A plug-in jumper links two terminals that are 8 mm apart. Its metal exists; design the insulating head by which it is pushed in and prised out.

Datum: the middle plane of the terminals' bars, midway between the two, z along the plug-in direction, upward. The metal is two flat combs laid face to face, 1.6 mm together. Their spine is 11.9 mm long, from z = 13 to 18.8. Two prongs, each 3.9 mm wide, run down from it; the slits that let them spring end at z = 11.7 and must stay free.

The head stands in a slot 4 mm wide with its floor at z = 12. Plates leave 16 mm of length. A 5.5 x 0.8 mm screwdriver reaches one long side at about z = 20, through a recess in the housing, and the jumper may be plugged in either way round. 500 V to the neighbours, V-0. 40,000 a year.

The head is moulded straight over the combs, which holds both leaves together and saves a joining step. PA6 V0 gives the insulation and flame class.

It is a block 14.6 mm long, 3.6 mm thick and 10.5 mm high, so it drops freely into the 4 mm slot and clears the plates. It starts at z = 12, just above the ends of the slits, so no plastic enters them and the prongs stay springy. Between the prongs, 1 mm of plastic lies under the spine; this is what pulls the metal out with the head.

The combs are covered by 1 mm on each face and 3.7 mm on top. Each long face has a notch 5.7 mm wide, 1.6 mm high and 1 mm deep for the screwdriver, so either way round works. The notches start 0.9 mm above the spine, so the tool meets plastic and not live metal.

The part in build123d (millimetres):

```python
"""Two way head."""

from build123d import *

UP = (Align.CENTER, Align.CENTER, Align.MIN)
PITCH = 8
JUMPER_SEAT = 12
JUMPER_TOP = 22.5
COMB_T, PRONG_W, PRONG_SLIT, PRONG_TIP, SPINE = 0.8, 3.9, 0.8, -3.4, (13, 18.8)
HEAD_T, HEAD_INSET = 3.6, 0.7
PRY_W, PRY_DEPTH, PRY_H, PRY_AT = 5.7, 1, 1.6, 19.7


def both_ways(*points):
    """A symmetric outline from its right half."""
    return [*points, *[(-a, b) for a, b in reversed(points)]]


def comb_view(ways):
    """Split prongs, wider than the bars' holes, on one spine."""
    half, (under, top) = PRONG_W / 2, SPINE
    with BuildSketch() as view:
        with Locations((0, (top + under) / 2)):
            RectangleRounded((ways - 1) * PITCH + PRONG_W, top - under, 0.5)
        with GridLocations(PITCH, 0, ways, 1):
            Polygon(*both_ways((half - 0.55, PRONG_TIP), (half, PRONG_TIP + 2.5), (half, under + 1)), align=None)
            SlotOverall(2 * JUMPER_SEAT - 0.6, PRONG_SLIT, rotation=90, mode=Mode.SUBTRACT)
    return view.sketch


def make_comb(ways, layers=1):
    with BuildPart() as comb:
        with BuildSketch(Plane.XZ):
            add(comb_view(ways))
        extrude(amount=layers * COMB_T / 2, both=True)
    return comb.part


ways = 2

with BuildPart() as head:
    with Locations((0, 0, JUMPER_SEAT)):
        Box(ways * PITCH - 2 * HEAD_INSET, HEAD_T, JUMPER_TOP - JUMPER_SEAT, align=UP)
    fillet(head.edges().group_by(Axis.Z)[-1], 0.3)
    with Locations((0, 0, PRY_AT)), GridLocations(PITCH, HEAD_T, ways - 1, 2):  # notches for a screwdriver, at the housings' recesses
        Box(PRY_W, 2 * PRY_DEPTH, PRY_H, align=UP, mode=Mode.SUBTRACT)
    add(make_comb(ways, layers=2), mode=Mode.SUBTRACT)

result = head.part
```
